In a posable figure's arm, each hinge has a plastic disc, 60 mm across and 28 mm thick, that turns between two cheeks of the same outline. Your part leads from that disc to the limb's tube, and shows between them as a slim neck.

Distances are from the hinge's pivot, along the limb. The disc has a radial bore of 16.4 mm that begins at 8, and a 5 mm hole parallel to the pivot that crosses it at 14.5. The tube begins at 46; it is 45 mm outside and is bored 41 mm for its first 23 mm. A 3.4 mm hole goes through its rear wall, 13 mm from its end.

A pull of 40 N on the hand, 410 from the shoulder's pivot, is the worst load. The limb must not rub the cheeks as it swings. Outdoors, white, 40 a year; one design for shoulder and elbow.

The slim neck is the weak place. Where it leaves the disc, 30 mm from the pivot, it sees 40 N x 0.38 m = 15 N m. A solid 16 mm bar then carries 38 MPa, easy for 6061, so I turn the whole stem from one bar.

Its root starts 8 mm from the pivot and is held in the disc by glue and a 5 mm spring pin at 14.5.

At 38 mm the stem widens to a cap as wide as the tube, 8 mm clear of the cheeks. The cap's edge is rounded by 6 mm, and a 2 mm radius eases the corner where neck meets cap.

Behind the cap a 40.8 mm plug enters the tube for 22 mm. It is bored out to a 3 mm wall, which saves weight far from the shoulder and leaves a 6 mm floor under the neck. One small screw through the tube's rear wall backs up the glue. The stem is powder coated white, with its fits masked.

CAD program (FreeCAD, mm):

```python
"""Arm stem."""

import FreeCAD as App
import Part
from FreeCAD import Vector
import math

BALL_R = 30
TUBE_D, TUBE_WALL = 45, 2
TUBE_BORE = TUBE_D - 2 * TUBE_WALL
STEM_D, STEM_L = 16, 38  # the stem that leaves a ball, and where it ends
CAP_H, CAP_EDGE = 8, 6  # the rounded cap that begins each tube
TUBE_TOP = STEM_L + CAP_H
LEAD = 0.5  # lead-in chamfer
FIT = 0.2
PIN_D = 5
TAPPER_PILOT = 2.3
PLUG_D, PLUG_L, PLUG_WALL, PLUG_FLOOR = TUBE_BORE - FIT, 22, 3, 6  # spigots in the arm tubes
PLUG_SCREW_IN = 13
STEM_ROOT, STEM_PIN = 8, 14.5  # the stem's end and its pin, from the pivot


def section(corners):
    """A polygon through corners (u, v); a third number rounds that corner, which must be square."""
    points = [Vector(c[0], 0, c[1]) for c in corners]
    edges = []
    start = points[0]
    for i in range(1, len(points)):
        p = points[i]
        if len(corners[i]) > 2:
            radius = corners[i][2]
            back = (points[i - 1] - p).normalize() * radius
            ahead = (points[(i + 1) % len(points)] - p).normalize() * radius
            middle = p + (back + ahead) * (1 - math.sqrt(0.5))
            edges.append(Part.LineSegment(start, p + back).toShape())
            edges.append(Part.Arc(p + back, middle, p + ahead).toShape())
            start = p + ahead
        else:
            edges.append(Part.LineSegment(start, p).toShape())
            start = p
    edges.append(Part.LineSegment(start, points[0]).toShape())
    return Part.Face(Part.Wire(edges))


def cross_hole(d, z):
    """A hole across the z axis, along y."""
    return Part.makeCylinder(d / 2, 2 * BALL_R, Vector(0, -BALL_R, z), Vector(0, 1, 0))


def rear_hole(d, z):
    """A hole through the wall toward +y only."""
    return Part.makeCylinder(d / 2, BALL_R, Vector(0, 0, z), Vector(0, 1, 0))


def tube_cap(length):
    """Corners of the rounded cap that begins a tube, and of its plug, from the cap's edge to the plug's end."""
    end = -TUBE_TOP - length
    return [(TUBE_D / 2, -STEM_L, CAP_EDGE), (TUBE_D / 2, -TUBE_TOP), (PLUG_D / 2, -TUBE_TOP), (PLUG_D / 2, end + LEAD), (PLUG_D / 2 - LEAD, end)]


ARM_STEM = [(STEM_D / 2 - LEAD, -STEM_ROOT), (STEM_D / 2, -STEM_ROOT - LEAD), (STEM_D / 2, -STEM_L, 2), *tube_cap(PLUG_L)]
PLUG_BORE, STEM_FLOOR = PLUG_D - 2 * PLUG_WALL, -STEM_L - PLUG_FLOOR

profile = section([(0, -STEM_ROOT), *ARM_STEM, (0, ARM_STEM[-1][1])])
part = profile.revolve(Vector(0, 0, 0), Vector(0, 0, 1), 360)
part = part.cut(Part.makeCylinder(PLUG_BORE / 2, 2 * PLUG_L, Vector(0, 0, STEM_FLOOR), Vector(0, 0, -1)))
part = part.cut(cross_hole(PIN_D, -STEM_PIN))
part = part.cut(rear_hole(TAPPER_PILOT, -TUBE_TOP - PLUG_SCREW_IN))

result = part.removeSplitter()
Part.show(result)
```
